Two pins guide a tool onto a coupler block. A round one at (-61, 53.5) mm locates it. Yours, at (61, -53.5), must only stop it turning about the first, whatever small error the tool's hole pitch has.

The datum is the coupling face. The aluminium block offers a 12.7 mm bore, 20 mm deep. An M6 x 16 screw can reach the pin along y, 10.5 mm below the face, through a 6.6 mm hole.

The tool's hole is also 12.7 mm, with a mouth flared to 18 mm, and arrives up to 6 mm off. Valve noses stand 10.5 mm above the face, and the pins must have brought the halves within 1 mm before these touch. Expect 450 N across the tip, from any side. Dusty, no lubrication. 300 a year.

The pin stands 45 mm high, so it enters 34.5 mm ahead of the noses. It is 12.68 mm across near the face, 11.6 mm level with the noses and 3.7 mm at its rounded tip. In the 18 mm mouth, that tip is caught from 7 mm off.

Four flats, 4.5 mm from the axis, start 0.5 mm above the face. They face 36° to either side of the line between the pins. Two lands about 2 mm wide remain, across that line: they stop the turn and leave the pitch free.

The flats cost strength. The section left has a modulus of about 79 mm³, so 450 N x 44.5 mm gives 253 MPa. I use 420 stainless bar toughened to 600 MPa yield. It is turned, tapped and milled, then induction hardened and ground against wear.

The M6 thread runs across the shank along y. Its screw holds the pin down and also sets the direction of the lands.

CAD program (build123d, mm):

```python
"""Diamond pin. The round pin with four flats, so that it only fixes the turn about the other pin."""

import math
from build123d import *

M6 = (6, 1, 5)
EDGE = 0.5
PIN_X, PIN_Y = 61, 53.5
PIN_D, PIN_PLAY = 12.7, 0.02
PIN_H, PIN_LAND = 45, 6  # above the face: the tip, and the start of the taper
PIN_TIP_D, PIN_TIP_R = 3.7, 1.5
PIN_SHANK = 20
PIN_FLAT, PIN_FLAT_ANGLE, PIN_FLAT_START = 4.5, 36, 0.5  # from the axis; to the line through the lands; above the face
PIN_SCREW_DEPTH = 10.5
LAND_ANGLE = math.degrees(math.atan2(PIN_X, PIN_Y))  # the diamond pin's lands lie across the line between the pins


def rim(part, d, z):
    """The round edges of that diameter at that height."""
    return [e for e in part.edges().filter_by(GeomType.CIRCLE) if abs(e.radius - d / 2) < 1e-4 and abs(e.arc_center.Z - z) < 1e-4 and abs(e.center().Z - z) < 1e-4]


def make_round_pin():
    """Origin: on the axis, level with the coupling face. The M6 cross thread runs along y."""
    radius = (PIN_D - PIN_PLAY) / 2
    with BuildPart() as pin:
        with BuildSketch(Plane.XZ) as section:
            Polygon((0, -PIN_SHANK), (radius, -PIN_SHANK), (radius, PIN_LAND), (PIN_TIP_D / 2, PIN_H), (0, PIN_H), align=None)
            fillet(section.vertices().group_by(Axis.Y)[-1].sort_by(Axis.X)[-1], PIN_TIP_R)
        revolve(axis=Axis.Z)
        chamfer(rim(pin, 2 * radius, -PIN_SHANK), 2 * EDGE)
        with Locations(Location((0, 0, -PIN_SCREW_DEPTH), (90, 0, 0))):
            Hole(M6[0] / 2)
    return pin.part


blank = make_round_pin()
with BuildPart() as pin:
    add(blank)
    with BuildSketch(Plane.XY.offset(PIN_FLAT_START)):
        for side in (-1, 1):
            with PolarLocations(PIN_FLAT + PIN_D / 2, 2, LAND_ANGLE + 90 + side * PIN_FLAT_ANGLE):
                Rectangle(PIN_D, PIN_D)
    extrude(amount=PIN_H, mode=Mode.SUBTRACT)

result = pin.part
```
